One short link in each leg of a walking toy guides the elbow on an arc round a fixed pin, 18 mm away. The pin, taken as datum, has a 5.3 mm journal 2.8 mm long between a boss and an 8 mm head; at the elbow a 3.8 mm stud enters from the inner side, with two lugs 5.6 mm across and 1.6 mm wide, their undersides 2.8 mm above the surface on which this link lies. Those lugs stay between 42° and 83° off the link's length as the toy walks, but a child must be able to hook and unhook the joint by hand. The worst load is about 24 N along the link, when a leg is held at stall; 800,000 are used a year.

Two different joints set the two ends. The pin end is a plain 5.5 mm eye, 9.2 mm outside, which the pin's head retains. The elbow end has a 4 mm eye with two notches along the link. The lugs pass them only when they point along the link, and walking never brings them nearer than 42°.

Both eyes are 2.4 mm thick, which leaves 0.4 mm of side play under the head and the lugs. Between them the load is a straight push or pull, so the web can be thinner: 5.8 mm wide and 1.6 mm thick, stressed to 24/(5.8 × 1.6) = 2.6 MPa. That saves plastic and keeps the web off its neighbours.

The link is symmetrical about its middle plane, so one ABS moulding fits left and right legs either way up. The mould parts in that plane.

The part in FreeCAD (millimetres):

```python
"""Lower rocker."""

import math

import FreeCAD as App
import Part
from FreeCAD import Vector

LEAD_IN = 0.3
EDGE_R = 0.5
LOWER_ROCKER_L = 18
EYE_D = 4
NOTCH_SPAN, NOTCH_W = 6, 2
LOWER_ROCKER_W, LOWER_ROCKER_WEB_T, ELBOW_EYE_D, PIVOT_EYE_D = 5.8, 1.6, 8, 9.2
JOURNAL_HOLE = 5.5
LOWER_ROCKER_T = 2.4


def keyhole():
    """A bayonet eye: the notches pass the lugs of a stud."""
    eye_r, notch_r, y = EYE_D / 2, NOTCH_SPAN / 2, NOTCH_W / 2
    xi = math.sqrt(eye_r**2 - y**2)
    xo = math.sqrt(notch_r**2 - y**2)
    outline = [
        Part.Arc(Vector(xo, -y, 0), Vector(notch_r, 0, 0), Vector(xo, y, 0)),
        Part.LineSegment(Vector(xo, y, 0), Vector(xi, y, 0)),
        Part.Arc(Vector(xi, y, 0), Vector(0, eye_r, 0), Vector(-xi, y, 0)),
        Part.LineSegment(Vector(-xi, y, 0), Vector(-xo, y, 0)),
        Part.Arc(Vector(-xo, y, 0), Vector(-notch_r, 0, 0), Vector(-xo, -y, 0)),
        Part.LineSegment(Vector(-xo, -y, 0), Vector(-xi, -y, 0)),
        Part.Arc(Vector(-xi, -y, 0), Vector(0, -eye_r, 0), Vector(xi, -y, 0)),
        Part.LineSegment(Vector(xi, -y, 0), Vector(xo, -y, 0)),
    ]
    return Part.Face(Part.Wire([c.toShape() for c in outline]))


rocker = Part.makeBox(
    LOWER_ROCKER_L, LOWER_ROCKER_W, LOWER_ROCKER_WEB_T,
    Vector(0, -LOWER_ROCKER_W / 2, -LOWER_ROCKER_WEB_T / 2),
)
rocker = rocker.makeFillet(EDGE_R, [e for e in rocker.Edges if e.BoundBox.XLength > LOWER_ROCKER_L / 2])

for x, diameter in ((0, PIVOT_EYE_D), (LOWER_ROCKER_L, ELBOW_EYE_D)):
    eye = Part.makeCylinder(diameter / 2, LOWER_ROCKER_T, Vector(x, 0, -LOWER_ROCKER_T / 2))
    eye = eye.makeFillet(LEAD_IN, [e for e in eye.Edges if isinstance(e.Curve, Part.Circle)])
    rocker = rocker.fuse(eye).removeSplitter()

journal = Part.makeCylinder(JOURNAL_HOLE / 2, 2 * LOWER_ROCKER_T, Vector(0, 0, -LOWER_ROCKER_T))
elbow = keyhole().translated(Vector(LOWER_ROCKER_L, 0, -LOWER_ROCKER_T)).extrude(Vector(0, 0, 2 * LOWER_ROCKER_T))
rocker = rocker.cut(journal).cut(elbow)
rocker = rocker.makeChamfer(
    LEAD_IN,
    [e for e in rocker.Edges if isinstance(e.Curve, Part.Circle) and abs(e.Curve.Radius - JOURNAL_HOLE / 2) < 0.01],
)

result = rocker
Part.show(result)
```
